Insulating body of a 250 V relay socket, 300,000 a year, V0, at most 26 mm wide. Datum: centre of the foot, x lengthwise, z up.

- Relay, 28 x 21.5 mm: stands at z 26.3, x −14.4 to 13.6. Blades 0.5 x 2.6 mm at x −9.7, −5.6, 0.7 (y ±2.2, ±6.6) and 7.05 (y ±6.6).
- M3 screws, captive, on tongues at z 34.1: x −20.1 (y ±2.7, ±8.1), x 20.8 (y 0, ±5.6); at z 13.4: x ±31.8 (y ±2.7, ±8.1). Their 4.4 mm heads, 2.3 high, start 8 mm above the tongue.
- A cage round each screw, 4.15 wide, 4.9 long, slides 3.7 mm and passes on 0.7 N m. A guard on it, 1.4 wide, hangs below its floor on the wire's side and reaches 3.75 mm from the screw's axis.
- Strips, 2.2 x 1 mm, lead inward from the tongues, at z 18 to 19 from the upper screws and z 12.4 to 13.4 from the lower, to two-leaved contacts, 2.6 x 2.4 mm, that stand at z 19 under the blades.
- Insulator from below, ahead of the base: a plate 55.4 x 20.5 mm, z 13.45 to 14.75, between upper and lower strips. Its ribs stand beside the partitions between the poles to z 17.75, its forked ends take 0.9 mm fins of the body at y 0 and ±5.4, and its sills, at z 29.2, are the floors of the upper wire windows.
- Wires to 2.3 mm enter from both ends, under the tongues.
- Base from below, 20.8 wide, 0.7 mm barbs at x −12.1 and 7.6, z 9.65. Its flanges over the rail are 22.8 wide, x −17.55 to 20.15, and reach z 6.95.
- Lever hubs, bore 2.15, mouth 1.5, at x 17.4, z 28.6, y ±9.05 to 10.2.

Fifteen deep pockets in one insulating body call for injection moulding, in flame-retardant PA6. The relay's deck lies low between two towers that rise to z 47, with a step outside each for the lower screws. The body is 75 x 23 mm.

All pockets open downward with 0.5° draft, so one core forms them. They are 4.16 mm wide at the top and about 0.1 mm a side wider than the cage at tongue level, so the walls stop it turning. At 5.4 mm pitch that leaves partitions of 0.9 to 1.2 mm.

Two ledges 1.5 mm thick, one from each side wall of the pocket, lie just under the screw head and take the driver's push. Above the head, two lips 4.2 mm apart overlap it by 0.1 mm a side, with a ramp for pressing it in.

Wire windows narrow from 4.3 to 2.5 mm. The 2 mm pivot pins have flats 1.7 mm apart, so the lever's mouths snap on in one position only. Side windows take the base's barbs.

The part in build123d (millimetres):

```python
"""Housing."""

from collections import namedtuple
from math import radians, tan
from build123d import *

DRAFT = 0.5
SLOPE = tan(radians(DRAFT))
SEAT = 0.05  # play between pieces that lie on each other
PLAY = 0.15  # play a side where they slide
LENGTH, WIDTH, DECK, TOP = 75, 23, 26.3, 47
FAR_TOWER = (-25.1, -14.6)
COIL_TOWER, COIL_HALF = (15.4, 25.9), 8.7
TOWER_LEAN, EDGE_R, CORNER_R = (TOP - DECK) * SLOPE, 0.8, 0.3
BAND = 4.5  # the base shows this high at both ends
NOTCH, NOTCH_TOP = (-17.6, 20.2), 7
SNAP_X, SNAP_W, SNAP_Z = (-12.1, 7.6), 4, (9.5, 11.7)
ROOF = DECK - 1.2  # underside of the deck
BAY, BAY_TOP = 27.9, 14.8  # open room for base and insulator
PARTITION, TIP_RECESS = 1.1, 1
BLADE_PITCH = 4.4
NC_X = -9.7
NO_X = NC_X + 4.1
COMMON_X = NO_X + 6.3
COIL_X = COMMON_X + 6.35
SLOT, SLOT_LEAD = (1, 2.8), 0.25
PANEL_X, PANEL, ENGRAVE = -12.7, (2.2, 16.4), 0.2
ARROW = [(-10.5, 9.5), (-9, 9), (-9, 9.3), (-5, 9.3), (-5, 9.7), (-9, 9.7), (-9, 10)]
PITCH, COIL_PITCH = 5.4, 5.6
SHANK = 8
HEAD_D = 4.4
HEAD_H = 2.3
STRIP_T = 1
STRIP_W = 2.2
TONGUE = 3.6
CAGE_T = 0.9
CAGE_R = 0.45
CAGE_BACK = -2.5
CAGE_FRONT = 2.4
OPENING = 3.9
CAGE_FLOOR = -STRIP_T - OPENING
GUARD_FACE = CAGE_FRONT + CAGE_R + CAGE_T
POCKET_BACK, POCKET_FRONT, POCKET_W, POCKET_FOOT = CAGE_BACK - 0.1, CAGE_FRONT + 0.1, 4.16, -9
SHOULDER, SHOULDER_HALF, SHOULDER_D = (SHANK - 1.6, SHANK - 0.1), 1.5, 3.2  # it takes the driver's push off the tongue
CEILING, LIP = SHANK + HEAD_H + 0.6, HEAD_D / 2 - 0.1  # the lips spring back over the head, and lie outside the cone of a seated driver
TOP_FACE, WELL_D = 12.9, 4.6  # the well passes a PZ1 blade of 4.5
WINDOW_TOP = 0.2 - STRIP_T
THROAT = 2.5
MOUTH = 4.3
SILL, SCOOP, SCOOP_TOP = -7.7, 1, 8.6
FIELD, FIELD_X = (2, 4.6), -3.9  # sunk fields for the terminal numbers
GROOVE_W, GROOVE_DEEP, GROOVE_RUN = 0.6, 0.6, 2.7
Row = namedtuple("Row", "x top face blade_x groove")
NC = Row(-20.1, TOP, 5, NC_X, 12)
NO = Row(-31.8, DECK, 5.5, NO_X, 6)
COMMON = Row(31.8, DECK, 5.5, COMMON_X, 6)
COIL = Row(20.8, TOP, 5.1, COIL_X, 12)
Pin = namedtuple("Pin", "row blade_y screw_ys")
POLES, GAPS = (1.5, 0.5, -0.5, -1.5), (1, 0, -1)
PINS = dict(enumerate([
    *[Pin(row, k * BLADE_PITCH, [k * PITCH]) for row in (NC, NO, COMMON) for k in POLES],
    Pin(COIL, 1.5 * BLADE_PITCH, [COIL_PITCH]),
    Pin(COIL, -1.5 * BLADE_PITCH, [-COIL_PITCH, 0]),  # A2 has two screws, to loop the coil return on
], 1))
CONTACT_L = 2.6
CONTACT_Z = 19
LOWER_RUN = DECK - TOP_FACE - STRIP_T
RISER, POST = -4, 1.7  # where an upper strip comes down behind its cage, and a lower one up beside its blade
JOG = {DECK: (-16, -21), TOP: (-5.5, -8.7)}  # where a strip steps from screw pitch to blade pitch
CELL_L = CONTACT_L + 0.4
CELL_W = SLOT[1]
CELLS = {NO: (NO_X - CELL_L / 2, COMMON_X - CELL_L / 2 - PARTITION), COMMON: (COMMON_X - CELL_L / 2, COIL_X - CELL_L / 2 - PARTITION)}
RIB, RIB_FOOT = 1.2, LOWER_RUN - 1.6
LAP = 3
LAP_Y = (0.24, 0.87)
FIN = 1.3
FIN_T = 0.9
BASE_HALF = 10.4
PIVOT, PIVOT_D, PIVOT_L, PIVOT_FLATS = (17.4, 28.6), 2, 2.2, 1.7
MOUTH_LEAN = 30
FIT_LEAN = 90  # only when it lies flat do the mouths pass the flats on the pins
EAR, EAR_R, HUB_SLOT = [(1.9, 0), (0.9, 3.6)], 1.1, (14, 21)
LEG_Y = (9.05, 10.2)


def box(x0, x1, y0, y1):
    """The corners of a rectangle."""
    return [(x0, y0), (x1, y0), (x1, y1), (x0, y1)]


def both_sides(half):
    """An outline from its half at +x."""
    return half + [(-x, y) for x, y in reversed(half)]


def band(line, width):
    """The outline of a band along this line, which runs mainly in x."""
    return [(x, y + width / 2) for x, y in line] + [(x, y - width / 2) for x, y in reversed(line)]


def drafted(outline, root, tip):
    """A rib or a core with draft: it has this outline at the height tip, and widens toward root."""
    with BuildPart() as prism:
        with BuildSketch():
            Polygon(*outline, align=None)
            offset(amount=abs(tip - root) * SLOPE, kind=Kind.INTERSECTION)
        extrude(amount=abs(tip - root), taper=DRAFT)
    return Pos(Z=root) * (prism.part if tip > root else prism.part.mirror(Plane.XY))


def way(row):
    return 1 if row.x > 0 else -1


def terminal(row, y):
    return Location((row.x, y, row.top - TOP_FACE), (0, 0, 90 - 90 * way(row)))


def terminals(*rows):
    return [terminal(pin.row, y) for pin in PINS.values() if pin.row in rows for y in pin.screw_ys]


def strip_path(row):
    """A strip's middle line from the side: tongue, riser and run (from a step: run and post), and the foot under the contact."""
    blade, mid = way(row) * (row.blade_x - row.x), -STRIP_T / 2
    foot = CONTACT_Z - row.top + TOP_FACE + mid
    upright = RISER if row.top == TOP else blade + way(row) * POST
    return [(TONGUE, mid), (upright, mid), (upright, foot), (blade + (CONTACT_L if blade > upright else -CONTACT_L) / 2, foot)]


def strip_outlines(pin, width, front, back):
    """A strip from above, or what follows it at another width: the jogged band, then a second tongue and its bridge."""
    (start, end), step = JOG[pin.row.top], way(pin.row) * (pin.blade_y - pin.screw_ys[0])
    bridge = start - STRIP_W / 2
    branch = [band([(front, COIL_PITCH), (bridge, COIL_PITCH)], width), box(bridge - width / 2, bridge + width / 2, 0, COIL_PITCH + width / 2)]
    return [band([(front, 0), (start, 0), (end, step), (back, step)], width), *(branch if len(pin.screw_ys) > 1 else [])]


def along_upper_strips(width, front, root, tip):
    """Ribs or cores that follow the strips from the towers."""
    return [Pos(Z=TOP_FACE - TOP) * terminal(pin.row, pin.screw_ys[0]) * drafted(outline, root, tip)
            for pin in PINS.values() if pin.row.top == TOP for outline in strip_outlines(pin, width, front, strip_path(pin.row)[-1][0])]


def laps(play):
    """The insulator's ribs that stand beside the partitions between the poles, from above."""
    return [box(x0 + SEAT - play, x1 - SEAT + play, k * BLADE_PITCH + LAP_Y[0] - play, k * BLADE_PITCH + LAP_Y[1] + play) for x0, x1 in CELLS.values() for k in GAPS]


def fins(play):
    """The housing's fins that enter the ends of the insulator's ribs, from above."""
    return [box(s * (BAY - FIN - play), s * (BAY + 0.5), k * PITCH - FIN_T / 2 - play, k * PITCH + FIN_T / 2 + play) for s in (1, -1) for k in GAPS]


def inside(z):
    """Half the width between the housing's side walls."""
    return 1.5 * PITCH + POCKET_W / 2 + (TOP - TOP_FACE + CEILING - z) * SLOPE


def window_plan(row, play=0):
    """A tower's wire window from above: a funnel to the cage."""
    half = [(THROAT / 2 - play, POCKET_FRONT), (THROAT / 2 - play, POCKET_FRONT + 0.8 + play), (MOUTH / 2 - play, row.face - 0.3 + play), (MOUTH / 2 - play, row.face + 0.3 - play)]
    return [(x, y) for y, x in both_sides(half)]


def housing_pockets():
    """The rooms that open downward."""
    reach, wide, strip, behind = CELL_L / 2, CELL_W / 2, STRIP_W / 2 + PLAY, RISER - STRIP_T / 2 - 0.1
    middle = 1.5 * BLADE_PITCH - wide - RIB
    with BuildPart() as pockets:
        # Room for base and insulator, open at the ends and over the rail
        add(drafted(box(-LENGTH / 2 - 1, LENGTH / 2 + 1, -inside(BAND), inside(BAND)), -1, BAND))
        add(drafted(box(-BAY, BAY, -inside(BAY_TOP), inside(BAY_TOP)), -1, BAY_TOP))
        add(drafted(box(*NOTCH, -WIDTH / 2 - 1, WIDTH / 2 + 1), -1, NOTCH_TOP))
        # Cage pockets, each with a slot for tongue and guard, and coring over it
        with Locations(terminals(NC, NO, COMMON, COIL)):
            add(drafted(box(POCKET_BACK, POCKET_FRONT, -POCKET_W / 2, POCKET_W / 2), POCKET_FOOT, CEILING))
            add([drafted(box(behind, GUARD_FACE + 0.1, -strip, strip), POCKET_FOOT, SEAT), drafted(box(0, TONGUE, -STRIP_W / 2, STRIP_W / 2), 0, CEILING)])
        # The towers' wire windows, their cored backs, the risers' shafts, and the room under them
        for row in (NC, COIL):
            with Locations(terminals(row)):
                add([drafted(window_plan(row), POCKET_FOOT, WINDOW_TOP), drafted(box(RISER, 0, -0.5, 0.5), 0, CEILING)])
                add(drafted(box(behind - 0.1, 0, -wide, wide), BAND - TOP + TOP_FACE, POCKET_FOOT))
            add(drafted(box(way(row) * BAY, row.x + way(row) * (POCKET_BACK - 0.2), -inside(ROOF), inside(ROOF)), BAND, ROOF))
        # A bridge across each pocket, for the screw's shoulder, and the fins
        with Locations(terminals(NC, NO, COMMON, COIL)):
            add(drafted(box(-SHOULDER_HALF, SHOULDER_HALF, -PITCH / 2, PITCH / 2), TOP_FACE, SHOULDER[0]), mode=Mode.SUBTRACT)
        add([drafted(outline, DECK, RIB_FOOT) for outline in fins(0)], mode=Mode.SUBTRACT)
        # A cell for each contact, whose top keeps the leaves from being overbent, a channel for its strip, and rebates for the laps
        add([drafted(box(row.blade_x - reach, row.blade_x + reach, y - wide, y + wide), BAND, ROOF) for row, y, _ in PINS.values()])
        channels = [drafted(box(*CELLS[row], y - wide, y + wide), BAND, ROOF) for row, y, _ in PINS.values() if row in CELLS]
        add([channel.split(Plane.XY.offset(ROOF - TIP_RECESS), Keep.BOTTOM) for channel in channels + along_upper_strips(CELL_W, 0, BAND, ROOF)])
        add([drafted(outline, BAND, BAY_TOP + LAP) for outline in laps(SEAT)])
        # Coring between the coil cells and along the side walls, and the slots for the lever's hubs
        add(drafted(box(COIL_X - reach, COIL.x + JOG[TOP][1] - 0.3, -middle, middle), BAND, ROOF))
        for s in (1, -1):
            add(drafted(box(NC_X - reach, COIL.x, s * (middle + CELL_W + 2 * RIB), s * inside(ROOF)), BAND, ROOF))
            add(drafted(box(*HUB_SLOT, s * (COIL_HALF + TOWER_LEAN), s * inside(DECK)), BAND, DECK))
    return pockets.part


def wire_entry():
    """The scoop, funnel and throat that lead a wire into a lower terminal."""
    face = NO.face + 0.2
    with BuildPart() as entry:
        for x, wide, floor in ((face, MOUTH, SILL), (face - SCOOP, MOUTH, CAGE_FLOOR), (GUARD_FACE, THROAT, CAGE_FLOOR)):
            with BuildSketch(Plane.YZ.offset(x)):
                Polygon(*box(-wide / 2, wide / 2, floor, WINDOW_TOP), align=None)
        loft(ruled=True)
        with BuildSketch(Plane.XZ):
            Polygon((face, WINDOW_TOP), (face, SCOOP_TOP), (face - SCOOP, WINDOW_TOP), align=None)
        extrude(amount=MOUTH / 2, both=True)
    return entry.part


def screw_well():
    """The head is pressed past two lips that keep the screw in, and stands just over the shoulder."""
    with BuildPart() as well:
        with BuildSketch(Plane.XZ):
            Polygon(*both_sides([(LIP, SHOULDER[1]), (LIP, CEILING + 0.4), (WELL_D / 2 + 0.1, CEILING + 1.5), (WELL_D / 2 + 0.1, TOP_FACE)]), align=None)
        extrude(amount=WELL_D, both=True)
        Cylinder(WELL_D / 2, 2 * TOP_FACE, mode=Mode.INTERSECT)
        with Locations((0, 0, SHOULDER[0])):
            Cylinder(SHOULDER_D / 2, 4)
    return well.part


def groove(row):
    """It parts two terminals on top, and runs out down their wire face."""
    with BuildPart() as cut:
        with BuildSketch(Plane.XZ), Locations((row.face, TOP_FACE)):
            Polygon((-GROOVE_RUN, 0), (-GROOVE_RUN, -0.3), (-GROOVE_DEEP, -0.5), (0.2, -row.groove), (0.2, 0), align=None)
        extrude(amount=GROOVE_W / 2, both=True)
    return cut.part


def pivot_pin():
    with BuildPart() as pin:
        with BuildSketch(Plane.XZ):
            Circle(PIVOT_D / 2)
            Rectangle(PIVOT_FLATS, 2 * PIVOT_D, rotation=-FIT_LEAN - MOUTH_LEAN, mode=Mode.INTERSECT)
        extrude(amount=PIVOT_L / 2, both=True)
    return pin.part


with BuildPart() as housing:
    # Body, far tower, the ears beside the lever, and coil tower
    with BuildSketch():
        Rectangle(LENGTH, WIDTH)
    extrude(amount=TOP, taper=DRAFT)
    with BuildSketch(Plane.XZ) as side:
        Polygon(*box(-LENGTH, LENGTH, -1, DECK), align=None)
        Polygon((FAR_TOWER[0] - TOWER_LEAN, DECK), (FAR_TOWER[1] + TOWER_LEAN, DECK), (FAR_TOWER[1], TOP), (FAR_TOWER[0], TOP), align=None)
        with Locations((PIVOT[0], DECK)):
            Polygon(*both_sides(EAR), align=None)
        fillet(side.vertices().group_by(Axis.Y)[-2], EAR_R)
    extrude(amount=WIDTH, both=True, mode=Mode.INTERSECT)
    add(drafted(box(*HUB_SLOT, -inside(DECK), inside(DECK)), TOP, DECK), mode=Mode.SUBTRACT)
    add(drafted(box(*COIL_TOWER, -COIL_HALF, COIL_HALF), DECK, TOP))
    fillet([housing.edges().sort_by_distance((row.x + way(row) * row.face, 0, row.top))[0] for row in (NC, NO, COMMON, COIL)], EDGE_R)
    long_edges = housing.edges().filter_by(lambda e: e.length > 8 and e.center().Z > 1)
    fillet(long_edges.filter_by(lambda e: e.center().Z > DECK + 1 or abs(e.center().Y) > BASE_HALF), CORNER_R)
    # Screw wells and number fields
    with Locations(terminals(NC, NO, COMMON, COIL)):
        add(screw_well(), mode=Mode.SUBTRACT)
        with Locations((FIELD_X, 0, TOP_FACE)):
            Box(*FIELD, 2 * ENGRAVE, mode=Mode.SUBTRACT)
    with Locations(terminals(NO, COMMON)):
        add(wire_entry(), mode=Mode.SUBTRACT)
    add([terminal(row, y) * groove(row) for row in (NC, NO, COMMON) for y in [k * PITCH for k in GAPS]], mode=Mode.SUBTRACT)
    add([terminal(COIL, y) * groove(COIL) for y in (-COIL_PITCH / 2, COIL_PITCH / 2)], mode=Mode.SUBTRACT)
    # Deck: blade slots with lead-ins, name panel and plugging arrows
    with Locations([(pin.row.blade_x, pin.blade_y, DECK) for pin in PINS.values()]):
        Box(*SLOT, 4, mode=Mode.SUBTRACT)
        Wedge(SLOT[0], 2 * SLOT_LEAD, SLOT[1], -SLOT_LEAD, -SLOT_LEAD, SLOT[0] + SLOT_LEAD, SLOT[1] + SLOT_LEAD, (90, 0, 0), (Align.CENTER, Align.MAX, Align.CENTER), Mode.SUBTRACT)
    with BuildSketch(Plane.XY.offset(DECK)):
        Polygon(*ARROW, align=None)
        mirror(about=Plane.XZ)
        with Locations((PANEL_X, 0)):
            Rectangle(*PANEL)
    extrude(amount=-ENGRAVE, mode=Mode.SUBTRACT)
    # Windows for the base's barbs
    with Locations([(x, s * WIDTH / 2, sum(SNAP_Z) / 2) for x in SNAP_X for s in (1, -1)]):
        Box(SNAP_W, 3, SNAP_Z[1] - SNAP_Z[0], mode=Mode.SUBTRACT)
    add(housing_pockets(), mode=Mode.SUBTRACT)
    # Pivot pins, from tower to ear
    with Locations([(PIVOT[0], s * sum(LEG_Y) / 2, PIVOT[1]) for s in (1, -1)]):
        add(pivot_pin())

result = housing.part
```
